The user of a hand drill holds and pushes this outer grip with one hand while cranking with the other. It is formed over a slotted polypropylene core. From the core's front end, the core is a 13 mm sleeve for 13 mm, swells to 26.5 mm at 19 mm, narrows to 17 mm at 27 mm, widens to 29.5 mm near 99 mm, and ends at 114 mm; a 4.5 mm stub continues to 117.5 mm. A steel insert 9.5 mm across fills the core's bore, 38 mm deep from the same end. A steel ferrule of 19 mm inside diameter covers the front 9.5 mm, seats on the sleeve's end, and is staked by a dimple 4.5 mm back. The crank's boss passes 13.5 mm above the axis as far as 4.7 mm back, and its knob sweeps to 11.6 mm, so fingers must stay behind that. Design for 200 N of push, 100 N sideways, damp storage and 30,000 pieces a year.

The skin is polypropylene, like the core, and is injection-moulded round it as a second shot. It is about 3.5 mm thick along the grip and somewhat more at the collar, so it cools quickly and does not sink as a solid grip would. It also flows into the core's slots.

A collar 33.5 mm across peaks at 19 mm, over 7 mm behind the knob's sweep, and stops the hand sliding forward. Behind it the grip narrows to 24 mm for the fingers, then swells to a rounded 36.5 mm bulb that takes the push in the palm.

The neck is 19.08 mm in diameter, a light press in the ferrule, and a shoulder at 9.5 mm meets the ferrule's rim. A hollow in the neck takes the staked dimple. The skin starts 1 mm behind the sleeve's end, so the gate mark left there stays clear of the ferrule's floor. A seam 0.1 mm high runs along the grip.

CAD program (FreeCAD, mm):

```python
"""Handle."""

import FreeCAD as App
import Part
from FreeCAD import Vector
from math import atan, cos, pi, radians, sin, tan

edge = 0.4  # chamfer on the neck's front edge
boss_bore = 9.5  # for the steel insert in the core
ferrule_d = 20
ferrule_length = 10
ferrule_t = 0.5
ferrule_grip = 0.04
dimple_r, dimple_depth, dimple_at = 2, 0.7, 5  # stakes the ferrule to the neck
collar_d, collar_at, collar_land = 33.5, 19, 1.5
waist_d, waist_at = 24, 31
bulb_d, handle_length = 36.5, 117.5
seam_width, seam_height = 0.3, 0.1
skin, sleeve_d, core_collar_from, core_web = 3.5, 13, 13, 3
slot_width, collar_slots = 1.7, (17, 22)
slots, slot_fan = 5, 1.8  # along the grip, and the degrees between them
slot_draft = 0.5
sprue_d = 4.5
gate_well = 1  # the skin ends so far behind the core's sleeve, which keeps its gate off the ferrule
insert_depth = 38

origin, x_axis, z_axis = Vector(0, 0, 0), Vector(1, 0, 0), Vector(0, 0, 1)


def tangent_arc(start, tangent, end):
    """An arc from start to end that sets off along the tangent."""
    chord = end - start
    bisector = tangent / tangent.Length + chord / chord.Length
    middle = start + bisector * (chord.Length / bisector.Length**2)
    return Part.Arc(start, middle, end).toShape()


def handle_outside():
    """Neck, collar, waist and bulb along x."""
    neck_r, bulb_r = ferrule_d / 2 - ferrule_t + ferrule_grip, bulb_d / 2
    shoulder = Vector(ferrule_length - ferrule_t, ferrule_d / 2 + 0.3, 0)
    collar = Vector(collar_at, collar_d / 2, 0)
    crest = Vector(collar_at + collar_land, collar_d / 2, 0)
    waist = Vector(waist_at, waist_d / 2, 0)
    lean = atan((bulb_d - waist_d) / 2 / (handle_length - bulb_r - waist_at))
    bulb = Vector(handle_length - bulb_r - bulb_r * sin(lean), bulb_r * cos(lean), 0)
    end = Vector(handle_length, 0, 0)
    halfway = (pi / 2 + lean) / 2  # round the bulb's end
    round_end = Vector(handle_length - bulb_r + bulb_r * cos(halfway), bulb_r * sin(halfway), 0)
    neck = Part.makePolygon([
        shoulder,
        Vector(shoulder.x, neck_r, 0),
        Vector(gate_well + edge, neck_r, 0),
        Vector(gate_well, neck_r - edge, 0),
        Vector(gate_well, 0, 0),
        end,
    ])
    profile = Part.Wire([
        Part.Arc(end, round_end, bulb).toShape(),
        Part.LineSegment(bulb, waist).toShape(),
        tangent_arc(waist, waist - bulb, crest),
        Part.LineSegment(crest, collar).toShape(),
        tangent_arc(collar, collar - crest, shoulder),
    ] + neck.Edges)
    handle = Part.Face(profile).revolve(origin, x_axis, 360)

    z = -seam_width / 2
    seam = Part.Face(Part.makePolygon([  # the seam along the grip
        Vector(waist_at, -waist_d / 2 - seam_height, z),
        Vector(bulb.x, -bulb.y - seam_height, z),
        Vector(bulb.x, bulb.y + seam_height, z),
        Vector(waist_at, waist_d / 2 + seam_height, z),
        Vector(waist_at, -waist_d / 2 - seam_height, z),
    ])).extrude(Vector(0, 0, seam_width))
    dimple = Part.makeSphere(
        dimple_r + ferrule_t,
        Vector(dimple_at - ferrule_t, 0, ferrule_d / 2 + dimple_r - dimple_depth),
    )
    return handle.fuse(seam).cut(dimple)


def rectangle(length, width, z):
    """A rectangular wire centred on z."""
    x, y = length / 2, width / 2
    return Part.makePolygon([
        Vector(-x, -y, z),
        Vector(x, -y, z),
        Vector(x, y, z),
        Vector(-x, y, z),
        Vector(-x, -y, z),
    ])


def core_slot(length, width, depth):
    """A slot above the core's web, centred on z, that widens outwards with sharp corners."""
    flare = 2 * depth * tan(radians(slot_draft))
    bottom = rectangle(length, width, core_web / 2)
    top = rectangle(length + flare, width + flare, core_web / 2 + depth)
    return Part.makeLoft([bottom, top], True, True)


def make_handle_core():  # a ribbed first shot, as the handle is too thick to mould in one
    """Its sprue runs out through the handle's end, and holds it central in the second mould."""
    waist_r, bulb_r = waist_d / 2 - skin, bulb_d / 2 - skin
    bulb = Vector(handle_length - bulb_d / 2, 0, bulb_r)
    end = Vector(handle_length - skin, 0, 0)
    apex = Vector(waist_at - waist_r * (bulb.x - waist_at) / (bulb_r - waist_r), 0, 0)
    start = Vector(core_collar_from, 0, 0)
    flank = Part.makePolygon([
        start,
        Vector(core_collar_from + 1, 0, ferrule_d / 2),
        Vector(collar_at, 0, collar_d / 2 - skin),
        Vector(waist_at - 4, 0, waist_r),
        bulb,
    ])
    round_end = Vector(bulb.x + bulb_r * cos(pi / 4), 0, bulb_r * sin(pi / 4))
    profile = Part.Wire(flank.Edges + [
        Part.Arc(bulb, round_end, end).toShape(),
        Part.LineSegment(end, start).toShape(),
    ])
    # drawn upright, so that the closing edge of the round faces falls in the middle slot
    core = Part.Face(profile).revolve(origin, x_axis, 360)

    collar_slot = core_slot(slot_width, bulb_d, bulb_r)
    cutters = [collar_slot.translated(Vector(x, 0, 0)) for x in collar_slots]
    grip_slot = core_slot(handle_length, slot_width, bulb_r).translated(
        Vector(insert_depth + skin + handle_length / 2, 0, 0)
    )
    for i in range(slots):
        angle = slot_fan * (i - (slots - 1) / 2)
        cutters.append(grip_slot.rotated(apex, z_axis, angle))
    for cutter in cutters:
        core = core.cut(cutter).cut(cutter.rotated(origin, x_axis, 180))

    sleeve = Part.makeCylinder(sleeve_d / 2, insert_depth + 1, origin, x_axis)
    sleeve = sleeve.rotated(origin, x_axis, 90)  # its closing edge lies in the web
    bore = Part.makeCylinder(boss_bore / 2, insert_depth, origin, x_axis)
    sprue = Part.makeCylinder(
        sprue_d / 2, 2 * skin, Vector(handle_length - 2 * skin, 0, 0), x_axis
    )
    return core.fuse(sleeve).cut(bore).fuse(sprue)


result = (
    handle_outside()
    .cut(make_handle_core())
    .cut(Part.makeCylinder(boss_bore / 2, insert_depth, origin, x_axis))
)
Part.show(result)
```
